A gripper has two of these. Each spreads the vacuum of one ejector over its suction cups and carries them.

Datum: the bar's centre; x along it, z up.
- Below, at z = -22: 18 cups of 35 mm with check valves and G1/8 stems, 6 mm long, in two rows of nine. Pitch 35.5 mm, rows 36 mm apart.
- Above, at z = 22: two 30 mm rails across the bar at x = ±95, and their two brackets with M5 screws at x = ±125, y = 0. An ejector with M4 screws at x = ±52, y = -20, and a 10 mm suction port at x = 0, y = -20.
- End covers with gaskets, each on four M4 screws at y = ±33, z = ±17.
- In each side, at z = -5: a push-in cover strip for a 6 mm slot.
- Room: 350 mm long over the covers, 80 mm wide.
- 0.6 bar below the air outside; up to 342 N on the cups.
- 1000 a year.

The bar is its own manifold: one hollow chamber feeds all 18 cups without hoses. A cup that meets no carton is shut off by its check valve. As the section is constant, it is an extrusion in 6063-T6, sawn to 316 mm, drilled, tapped and anodised.

The outside is 76 x 44 mm. The side walls are 3.5 mm, but top and bottom are 6.5 mm, because they hold threads. That takes the whole 6 mm of a G1/8 stem, or 6.6 turns.

The chamber's corners are cut off by 6 mm. This leaves metal for four screw ports, which run the whole length and are tapped M4 at the ends, 14 mm deep. At least 2 mm of wall stays between thread and chamber, so they do not leak. The four screw holes in the top do open into the chamber, so their screws go in with thread locker, which seals them. A shallow 6 mm slot runs along each side and still leaves 2 mm of wall.

The model, in OpenSCAD:

```openscad
// Vacuum bar.

$fn = 96;
eps = 0.01;

TAP_DRILL_M4 = 3.3;
PROFILE = 30;
PORT_THREAD = 14;  // depth of the M4 threads in the ports of extrusions
RAIL_SPAN = 190;
BAR_LENGTH = 316;
BAR_WIDTH = 76;
BAR_HEIGHT = 44;
BAR_CORNER = 3;
BAR_SLOT = 6;
BAR_SLOT_DEPTH = 1.5;
BAR_SLOT_LEVEL = -5;
BAR_SIDE = 3.5;
BAR_DECK = 6.5;
BAR_PORTS = [66, 34];
CHAMBER_CHAMFER = 6;
CUPS = 9;
CUP_PITCH = 35.5;
CUP_ROWS = 36;
CUP_THREAD = 9.73;
EJECTOR_OFFSET = 20;
EJECTOR_SCREW_SPAN = 104;
VACUUM_PORT = 10;

// A hole down from the origin.
module drill(diameter, depth) {
    translate([0, 0, -depth])
        cylinder(d = diameter, h = depth + eps);
}

// A hole down through the deck, into the chamber.
module deck_hole(diameter) {
    drill(diameter, BAR_DECK + eps);
}

module at_bar_ports() {
    for (y = [-1, 1], z = [-1, 1])
        translate([y * BAR_PORTS[0] / 2, z * BAR_PORTS[1] / 2])
            children();
}

// The slot in a bar's side, with its mouth at x = 0.
module dovetail() {
    polygon([
        [eps, BAR_SLOT / 2],
        [-0.8, BAR_SLOT / 2],
        [-BAR_SLOT_DEPTH, BAR_SLOT / 2 + 0.5],
        [-BAR_SLOT_DEPTH, -BAR_SLOT / 2 - 0.5],
        [-0.8, -BAR_SLOT / 2],
        [eps, -BAR_SLOT / 2]
    ]);
}

module chamber() {
    width = BAR_WIDTH - 2 * BAR_SIDE;
    height = BAR_HEIGHT - 2 * BAR_DECK;
    hull() {
        square([width - 2 * CHAMBER_CHAMFER, height], center = true);
        square([width, height - 2 * CHAMBER_CHAMFER], center = true);
    }
}

// One vacuum chamber, with a screw port in each corner and a slot along each side.
module bar_section() {
    difference() {
        offset(r = BAR_CORNER)
            square([BAR_WIDTH - 2 * BAR_CORNER, BAR_HEIGHT - 2 * BAR_CORNER], center = true);
        chamber();
        for (side = [0, 1])
            mirror([side, 0])
                translate([BAR_WIDTH / 2, BAR_SLOT_LEVEL])
                    dovetail();
        at_bar_ports()
            circle(d = TAP_DRILL_M4);
    }
}

module cup_holes() {  // G1/8
    for (side = [-1, 1], k = [0 : CUPS - 1])
        translate([(k - (CUPS - 1) / 2) * CUP_PITCH, side * CUP_ROWS / 2, -BAR_HEIGHT / 2])
            rotate([180, 0, 0])
                deck_hole(CUP_THREAD);
}

module angle_holes() {
    for (side = [-1, 1])
        translate([side * (RAIL_SPAN / 2 + PROFILE), 0, BAR_HEIGHT / 2])
            deck_hole(5);
}

module ejector_holes() {
    for (side = [-1, 1])
        translate([side * EJECTOR_SCREW_SPAN / 2, -EJECTOR_OFFSET, BAR_HEIGHT / 2])
            deck_hole(4);
    translate([0, -EJECTOR_OFFSET, BAR_HEIGHT / 2])
        deck_hole(VACUUM_PORT);
}

module port_threads() {
    for (side = [0, 1])
        mirror([side, 0, 0])
            translate([BAR_LENGTH / 2, 0, 0])
                rotate([90, 0, 90])
                    at_bar_ports()
                        drill(4, PORT_THREAD);
}

difference() {
    rotate([90, 0, 90])
        linear_extrude(height = BAR_LENGTH, center = true)
            bar_section();
    cup_holes();
    angle_holes();
    ejector_holes();
    port_threads();
}
```
